The drone stands on four straight legs that lean outward by 18.7°. Positions are in mm along the leg's axis, from a datum at the height of the arms; minus is down.

- Top: a socket with an 18.1 bore. Its floor is at +10, its mouth at −20. An M3 bolt crosses at +4, in the plane of the lean.
- An O-ring in the hull grips the leg at −28.5.
- A silicone bung, 17 across and 4 thick, is pressed into the leg's 16 bore from −10 to −6. It keeps wet that enters lower down out of the hull.
- A tray bracket, bore 18.2, is held by an M3 bolt at −184, square to the plane of the lean.
- Foot: a clamp with an 18.2 bore, open from −358 to −402.

In the worst landing the foot is pushed up with 224 N, 126 mm outward of the socket's mouth. Wet grass and rain are normal. Legs bend in crashes, so a spare should be cheap. 200 a year.

All the bores are plain and round, so a cut length of 18 mm tube does the job and is the cheapest spare. The landing brings 224 N × 0.126 m = 28 N m at the socket's mouth. An 18 × 1 mm tube has a section modulus of 215 mm³, so it sees 131 MPa, about half the yield of 6061-T6.

The length is 411 mm. The top then bears on the socket's floor, and the lower end stops about 1 mm short of the end of the clamp's bore, with some 43 mm gripped.

Two 3.1 mm holes fit the M3 bolts closely, as the bolts act as pins. The upper one lies inside the socket. The bracket's hole runs square to the lean, so it sits at the tube's neutral line when the leg bends.

The ends have 0.5 mm chamfers, which spare the O-ring. The holes are drilled in a jig, and the tube is brushed and anodised.

CAD program (FreeCAD, mm):

```python
"""Leg. z runs up from its lower end, which is the brief's −401; x lies in the plane of the lean."""

import math
import FreeCAD as App
import Part
from FreeCAD import Vector

ARM_Z = 410  # arm and boom axes above the floor
LEAD_IN = 0.5
LEG_D = 18
LEG_WALL = 1
LEG_TILT = 18.7
LEG_TOP, LEG_BOLT, LEG_L = 10, 4, 411  # along the leg, from the arm axis' height
TRAY_Z = 252
BRACKET_PIN = -17
FITTED = {3: 3.1, 4: 4.1}  # for screws that act as pins


def polar(r, angle):
    return r * math.cos(math.radians(angle)), r * math.sin(math.radians(angle))


BRACKET_DROP = (ARM_Z - TRAY_Z) / polar(1, LEG_TILT)[0]


def rod(d, a, b):
    a, b = Vector(*a), Vector(*b)
    return Part.makeCylinder(d / 2, (b - a).Length, a, b - a)


LEG_HOLES = [(LEG_L - LEG_TOP + LEG_BOLT, FITTED[3], 0, True), (LEG_L - LEG_TOP - BRACKET_DROP + BRACKET_PIN, FITTED[3], 90, True)]
d = LEG_D
wall = LEG_WALL
length = LEG_L
holes = LEG_HOLES

part = Part.makeCylinder(d / 2, length)
part = part.makeChamfer(LEAD_IN, [e for e in part.Edges if isinstance(e.Curve, Part.Circle)])
part = part.cut(Part.makeCylinder(d / 2 - wall, length))
for z, size, angle, through in holes:
    part = part.cut(rod(size, (*polar(d, angle), z), (*polar(-d * through, angle), z)))

result = part
Part.show(result)
```
